One part must hold both legs of a removable shackle in a key box, and let them go when a finger slides it 1.9 mm toward −x.

Datum, in mm: x from the centreline, y up from the middle of the legs' grooves, z forward from the back plate.

- Legs: Ø7 at x ±24.3, z 9.5; grooves 3 wide, neck Ø4.6.
- Housing channel: y ±1.25, z 0 to 15.9, x ±38, with solid pads above.
- A passage to the key space: x −7.55 to 8.35, z 0 to 3.9, through a wall at y −14.5 to −16.6.
- Finger button: Ø5.8, flange Ø9 × 1.3 behind, at y −22.7.
- Return spring: Ø5, from a rib at x −13, axis y −9, z 2.7; 5.7 N at 7.35 long.
- Blocking plunger: Ø8 at x −9.75, y −21.2, there only while the door is shut.

Pull: 1,000 N on the shackle. Yearly need: 50,000.

A single plate across both legs needs one spring and one finger movement. It is C45 sheet, 2 mm thick, stamped, bent, hardened and zinc-plated. That thickness leaves 0.5 mm of play in the channel and 1 mm in the grooves.

Each leg passes through a 7.4 mm hole lengthened by 1.1 mm. The spring holds the plate 1.35 mm off centre, so the hole's edge stands 1.15 mm in the groove. 500 N a leg on about 7.5 mm² of edge is 67 MPa, and the pads above keep the plate from bending.

A 14 mm wide tab, bent at 3 mm inside radius, runs through the passage into the key space and carries the button in a 6 mm hole. Its side lies 0.1 mm from the plunger, which blocks it while the door is shut. A small tang on the same side keeps the spring in place.

CAD program (OpenSCAD, mm):

```openscad
// Shackle latch. Drawn as it stands when it just clears the legs; the tab is bent down into the key room.
//
// The origin is at the foot and back of the box: the brief's datum lies at y 106.2, z 1.5.

$fn = 96;

LEG_X = 24.3;
LEG_Z = 11;
BORE = 7.4;
LATCH_Y = 105.2;
LATCH_T = 2;
LATCH_HALF = 32;
LATCH_Z = [1.8, 17.2];
LATCH_SLOT = 1.1;
// the latch's tab
TAB_HALF = 7;
TAB_Z = 3.2;
TAB_R = 3;
TAB_END = 77.5;
RELIEF = [11.5, 9.6];
TANG = [3, 2.4];
LATCH_SPRING_Y = 97.2;
BUTTON_Y = 83.5;
BUTTON_D = 6;
TAB_ROOT = TAB_Z + LATCH_T + TAB_R;
ROUND = LATCH_T / 2;
EPS = 0.01;

// A rectangle given by its edges.
module span(x0, x1, y0, y1) {
    translate([x0, y0]) square([x1 - x0, y1 - y0]);
}

// Rounds the outer corners.
module round_outer(r) {
    offset(r = r) offset(delta = -r) children();
}

// Rounds the inner corners.
module round_inner(r) {
    offset(r = -r) offset(delta = r) children();
}

module latch_plate() {
    translate([0, LATCH_Y + LATCH_T, 0])
        rotate([90, 0, 0])
            linear_extrude(LATCH_T)
                difference() {
                    round_outer(ROUND) round_inner(ROUND) {
                        difference() {
                            span(-LATCH_HALF, LATCH_HALF, LATCH_Z[0], LATCH_Z[1]);
                            span(-RELIEF[0], RELIEF[0], 0, RELIEF[1]);
                        }
                        // the root starts overlong, so that its end is cut square
                        span(-TAB_HALF, TAB_HALF, TAB_ROOT - 2 * ROUND, LEG_Z);
                    }
                    span(-TAB_HALF - EPS, TAB_HALF + EPS, 0, TAB_ROOT);

                    // slots for the legs
                    for (x = [-LEG_X, LEG_X])
                        hull()
                            for (dx = [0, LATCH_SLOT])
                                translate([x + dx, LEG_Z]) circle(d = BORE);
                }
}

module latch_tab() {
    translate([0, 0, TAB_Z])
        linear_extrude(LATCH_T)
            difference() {
                union() {
                    hull() {
                        for (x = [-1, 1])
                            translate([x * (TAB_HALF - ROUND), TAB_END + ROUND]) circle(r = ROUND);
                        span(-TAB_HALF, TAB_HALF, TAB_END + 2 * ROUND, LATCH_Y - TAB_R);
                    }
                    // tang
                    round_outer(ROUND)
                        span(-TAB_HALF - TANG[0], 0,
                             LATCH_SPRING_Y - TANG[1] / 2, LATCH_SPRING_Y + TANG[1] / 2);
                }
                // button
                translate([0, BUTTON_Y]) circle(d = BUTTON_D);
            }
}

// A quarter turn, with ends that reach just into the plate and the tab.
module bend() {
    y = LATCH_Y - TAB_R;
    r_out = TAB_R + LATCH_T;
    step = 360 / $fn;

    rotate([90, 0, 90])
        linear_extrude(2 * TAB_HALF, center = true)
            polygon(concat(
                [[y - EPS, TAB_Z]],
                [for (a = [-90:step:0]) [y + r_out * cos(a), TAB_ROOT + r_out * sin(a)]],
                [[LATCH_Y + LATCH_T, TAB_ROOT + EPS], [LATCH_Y, TAB_ROOT + EPS]],
                [for (a = [0:-step:-90]) [y + TAB_R * cos(a), TAB_ROOT + TAB_R * sin(a)]],
                [[y - EPS, TAB_Z + LATCH_T]]
            ));
}

union() {
    latch_plate();
    bend();
    latch_tab();
}
```
